A laser range finder must spin at 600 rpm; this is its turntable. z = 0 is the lower face of its bearing, which is 25 mm in bore and 7 wide, in a fixed seat of R 20.8 that ends at z 7.

The range finder, 32 g, screws down at (±21, 9), z 15.5. Its coil, 16 mm across, hangs through the middle to z 6.5. Below it stands a fixed coil, 18 mm across, that ends at z 5.5. A hood of 60 mm bore is glued on over z 11 to 14; its lower edge is at z 11.

A 1.6 mm round belt at z 10.1 comes from a motor at about 3,000 rpm, with a groove of R 5.4. Peak torque is 0.008 N m. A light barrier must read speed and heading: its slot is at R 26, 205° anticlockwise from +x seen from above, 3 mm wide, from z 1.8 to 6. Fixed posts leave R 34. Dust gets in; 200,000 a year.

Running the belt on the same 60 mm cylinder that takes the hood saves a separate pulley. With the belt's own radius added, the ratio is 30.8 / 6.2, or 5 to 1, which turns 3,000 rpm into 600. A flange of R 31.8 holds the belt from below and the hood's edge from above, so the rotor needs no undercut groove. The pull is only 0.008 N m / 30.8 mm = 0.26 N.

A hollow spigot, just under 25 mm outside and 20.8 mm inside, is glued into the bearing and lets the coil through. Above it a disc 2 mm thick carries two screw bosses for the range finder.

Fifteen teeth hang from the disc at R 26 and pass through the barrier. Each is 12° long, except one of 6°, which marks the heading. They are 1.3 mm thick in the 3 mm slot and end 0.7 mm above its floor.

Loads are tiny, so ABS will do. I mould it in black, to keep stray light down.

The part in CadQuery (millimetres):

```python
"""Lidar rotor. The bearing's lower face, the brief's z = 0, lies at z = 62.5 here."""

import math
import cadquery as cq

DRAFT, CORE_DRAFT = 0.7, 0.55
FLOOR = 2.5
FINE_PILOT = 1.75
FINE_BOSS = 5.0
COVE = 1.0
LIDAR_BASE = 59.5
LIDAR_BEARING = 62.5
BELT_Z = 72.6
BELT_D = 1.6
ROTOR_R = 30
FINDER_SEAT = 78
FINDER_SCREWS = [(21, 9), (-21, 9)]
ENCODER_R, ENCODER_AT, ENCODER_TEETH = 26, 205, 15


def sin(a): return math.sin(math.radians(a))


def cos(a): return math.cos(math.radians(a))


def tan(a): return math.tan(math.radians(a))


def polar(r, a): return r * cos(a), r * sin(a)


def turned(points, x=0.0, y=0.0):
    """A section (radius, z) revolved about the upright through x, y."""
    return cq.Workplane("XZ", origin=(x, y, 0)).polyline(points).close().revolve(360, (0, 0), (0, 1))


def post(x, y, d, z0, z1, draft=DRAFT):
    """A round post, d across at z0, that narrows toward z1."""
    return turned([(0, z0), (d / 2, z0), (d / 2 - abs(z1 - z0) * tan(draft), z1), (0, z1)], x, y)


def seat(x, y, d, mouth, floor, draft=0.0, lead=0.3):
    """A bore with a lead-in at its mouth; with draft it narrows toward its floor."""
    way = math.copysign(1, floor - mouth)
    return turned([(0, mouth), (d / 2 + lead, mouth), (d / 2, mouth + way * lead), (d / 2 - abs(floor - mouth) * tan(draft), floor), (0, floor)], x, y)


def rib(a, b, tip, root, t=1.3):
    """A rib from a to b, t thick at its tip."""
    spread = 2 * (root - tip) * tan(CORE_DRAFT)
    plane = cq.Plane(
        origin=((a[0] + b[0]) / 2, (a[1] + b[1]) / 2, root),
        xDir=(b[0] - a[0], b[1] - a[1], 0),
        normal=(0, 0, -1),
    )
    return cq.Workplane(plane).rect(math.dist(a, b) + spread, t + spread).extrude(root - tip, taper=CORE_DRAFT)


def bosses(body, spots, root, tip, d, pilot):
    """Screw bosses on a wall's face at root, cored down to it."""
    for x, y in spots:
        body = body.union(post(x, y, d, tip, root - 0.5, -DRAFT))
    for x, y in spots:
        body = body.cut(seat(x, y, pilot + 0.05, tip, root, CORE_DRAFT))
    return body


BASE_TOP = LIDAR_BASE + FLOOR


def make_lidar_rotor():
    top, seat = LIDAR_BEARING + 7, BELT_Z - BELT_D / 2 - 0.1
    rotor = turned([
        (10.4, LIDAR_BEARING),
        (12.1, LIDAR_BEARING),
        (12.42, LIDAR_BEARING + 0.3),
        (12.49, top),
        (14, top),
        (14.3, top + 0.7),
        (ROTOR_R + 1.8, top + 0.7),
        (ROTOR_R + 1.8, seat),
        (ROTOR_R, seat),
        (ROTOR_R - 0.05, 76.5),
        (ROTOR_R - 1.9, 76.5),
        (ROTOR_R - 2, top + 2.7),
        (10.6, top + 2.7),
    ])
    rotor = rotor.edges("%CIRCLE").filter(lambda e: abs(e.radius() - 14.3) < 0.01).fillet(0.7)
    rotor = rotor.edges("%CIRCLE").filter(lambda e: abs(e.radius() - (ROTOR_R - 2)) < 0.01).fillet(COVE)
    rotor = bosses(rotor, FINDER_SCREWS, top + 2.7, FINDER_SEAT, FINE_BOSS, FINE_PILOT)
    pitch = 360 / ENCODER_TEETH  # teeth that pass through the encoder; the narrow one marks the heading
    for k in range(ENCODER_TEETH):
        start = ENCODER_AT + pitch * k
        end = start + pitch * (0.5 if k else 0.25)
        rotor = rotor.union(rib(polar(ENCODER_R, start), polar(ENCODER_R, end), BASE_TOP + 3, top + 1.2))
    return rotor


result = make_lidar_rotor()
```
